- Hinge pin between a toy's camera head and the link that raises it.
- It is driven in from the left, last, by hand press, through three holes that may not quite line up. It must come out again for repair.
- Link, outer width 18.6: left cheek 4.2 thick with a 1.97 bore, a gap of 10.2, right cheek 4.2 thick with a 2.04 bore.
- Head's lug: 10.0 wide in that gap, bore 2.15, turning through about 55°.
- A wall passes about 1.3 outside each cheek as the link folds.
- Load: 15 N across the pin at the lug.
- 50,000 a year.

The holes call for a 2.0 pin: tight in the left cheek, supported in the right, free in the lug. 15 N in the middle of a 10.2 span gives 15 x 10.2 / 4 / 0.785 = 49 MPa, easy for low-carbon steel.

A plain pin could be pushed too far or wander out, so it gets a head, 3.0 across, which sets its depth. The head is 0.5 high, leaving 0.8 to the wall that passes. Cold heading forms it from wire in one blow, with a short knurl below for grip in the left cheek. A plain shank is only 0.03 over the 1.97 bore, a squeeze that a plastic cheek loses with time. The knurl is straight, rolled over the first 2.4 below the head and 2.1 across its crests, which bite 0.065 deep all round.

Its length is 18.0, so the end stays inside the link's 18.6 and cannot scrape on the right. The last millimetre tapers to 1.0 across and pulls the lug into line on the way through. Full diameter still reaches 2.6 mm into the right cheek. Pushing on that end drives it out.

CAD program (CadQuery, mm):

```python
"""Link pin."""

import cadquery as cq

PIN_D = 2.0
LINK_PIN_L = 18.0
PIN_HEAD = (3.0, 0.5)
PIN_POINT = 0.5
PIN_KNURL = (2.4, 2.1)  # length below the head, diameter across the crests
KNURL_GROOVES = (20, 0.13)  # number, depth; rolling them raises the crests


def headed_pin_profile(length):
    """The head bears on z = 0, and the pointed shank runs to -z."""
    r, (head, high), (knurl, crests) = PIN_D / 2, PIN_HEAD, PIN_KNURL
    return [(0, -length), (r - PIN_POINT, -length), (r, 2 * PIN_POINT - length), (r, -knurl), (crests / 2, -knurl), (crests / 2, 0), (head / 2, 0), (head / 2, high), (0, high)]


length = LINK_PIN_L
(knurl, crests), (grooves, deep) = PIN_KNURL, KNURL_GROOVES

pin = (
    cq.Workplane("XZ")
    .polyline(headed_pin_profile(length))
    .close()
    .revolve(360, (0, 0, 0), (0, 1, 0))
)

# the straight knurl's grooves
groove = (
    cq.Workplane("XY")
    .polyline([(-deep, 0), (0.02, -deep - 0.02), (0.02, deep + 0.02)])
    .close()
    .extrude(-knurl)
    .val()
)
knurling = (
    cq.Workplane("XY")
    .polarArray(crests / 2, 0, 360, grooves)
    .eachpoint(lambda loc: groove.moved(loc))
)

result = pin.cut(knurling)
```
